This plate is the chassis of a small four-wheeled floor robot. Sizes are in mm from its centre, nose toward -y. Four motor mounts stand on it, each on two M3 screws from below, at x ±27.5, y ±68.8 and ±77.8. Six M3 pillars stand at x ±60, y -98, 0 and 98. A sensor board sits above it on M3 screws at x ±12, y -94; its sensor heads fill 43 x 6 about (0, -102.6) and must see the floor. The wheels occupy everything beyond x ±51.9 from y ±23 to ±83.

Each mount, 15 long in y, bends the plate with up to 230 N·mm about the y direction. The top face is 17.5 above the floor, and nothing may hang below 10, screw heads of 2.4 included. Stay within 280 x 180. Indoor use, 4,000 a year, no tooling money.

With no tooling money and only flat features, I laser-cut it from acrylic sheet. The outline is 250 x 150, narrowed to 100 beside the wheels. That leaves 1.9 mm to their inner faces, and 9 and 10.5 mm fore and aft.

Thickness comes from the motor mounts. I count only the 15 mm of sheet under a mount, less two 3.4 holes: 8.2 mm. At 4 mm thick, 230 N·mm / (8.2 x 16 / 6) is 10.5 MPa. At 2 mm it would be 42, too much beside holes in acrylic. Four millimetres plus a screw head leaves 11.1 above the floor.

All M3 holes are 3.4. The sensor window is 46 x 8 with 1 mm corners, since a sharp inside corner starts cracks, and the deck's own corners at the wheel recesses have 1.5. The plate also has two 20 mm holes at y ±53 and three 4.4 mm slots in the nose.

CAD program (build123d, mm):

```python
"""Lower deck."""

import math
from build123d import *

CUT = Mode.SUBTRACT
M3_CLEAR = 3.4
DECK_L, DECK_W, WAIST_W = 250, 150, 100
WING_Y, NOSE_R, TAB_L, DECK_CORNER = 93.5, 165, 28, 1.5
LOWER_T = 4
PILLARS = [(x, y) for y in (-98, 0, 98) for x in (60, -60)]
SLOT_W, NOSE_SLOTS = 4.4, [((-30.5, -117.3), (30.5, -117.3)), ((38.5, -116), (60.5, -104.5)), ((-38.5, -116), (-60.5, -104.5))]
CABLE_HOLE_D = 20
AXLE_Y = 53
WHEELS = {"front left": (1, -1, -10), "front right": (-1, -1, 15), "rear left": (1, 1, 5), "rear right": (-1, 1, 12)}  # side, end, angle
MOTOR_X = 39.4
GEARBOX_W = 18.8
MOUNT_X = 20.3
BLOCK_T = 5
BLOCK_PITCH = 9
BLOCK_X, BLOCK_Y = MOTOR_X - GEARBOX_W / 2 - BLOCK_T / 2, AXLE_Y + MOUNT_X
BLOCK_SCREWS = [(side * BLOCK_X, end * BLOCK_Y + k * BLOCK_PITCH / 2) for side, end, _ in WHEELS.values() for k in (-1, 1)]
LINE_Y = -94
LINE_SCREWS = [(12, 0), (-12, 0)]
SENSOR_Y = -8.6
SENSOR_WINDOW = (46, 8)


def deck_outline():
    nose = (WAIST_W / 2, DECK_L / 2 - NOSE_R + math.sqrt(NOSE_R ** 2 - (WAIST_W / 2) ** 2))
    with BuildSketch() as deck:
        with BuildSketch(mode=Mode.PRIVATE) as wing:
            with BuildLine():
                front = ThreePointArc((-nose[0], nose[1]), (0, DECK_L / 2), nose)
                TangentArc(nose, (DECK_W / 2, WING_Y), tangent=front % 1)
                TangentArc((-nose[0], nose[1]), (-DECK_W / 2, WING_Y), tangent=-(front % 0))
                Line((-DECK_W / 2, WING_Y), (DECK_W / 2, WING_Y))
            make_face()
        add(wing.sketch)
        add(wing.sketch, rotation=180)
        Rectangle(WAIST_W, 2 * WING_Y)
        Rectangle(DECK_W, TAB_L)
        fillet([v for v in deck.vertices() if abs(v.Y) < WING_Y + 1], DECK_CORNER)
        for start, end in NOSE_SLOTS:
            SlotCenterPoint((Vector(start) + Vector(end)) / 2, end, SLOT_W, mode=CUT)
        with Locations(PILLARS):
            Circle(M3_CLEAR / 2, mode=CUT)
        with Locations((0, -AXLE_Y), (0, AXLE_Y)):
            Circle(CABLE_HOLE_D / 2, mode=CUT)
    return deck.sketch


with BuildPart() as deck:
    with BuildSketch():
        add(deck_outline())
        with Locations(*BLOCK_SCREWS, *((x, LINE_Y + y) for x, y in LINE_SCREWS)):
            Circle(M3_CLEAR / 2, mode=CUT)
        with Locations((0, LINE_Y + SENSOR_Y - 0.4)):
            RectangleRounded(*SENSOR_WINDOW, 1, mode=CUT)
    extrude(amount=LOWER_T)

result = deck.part
```
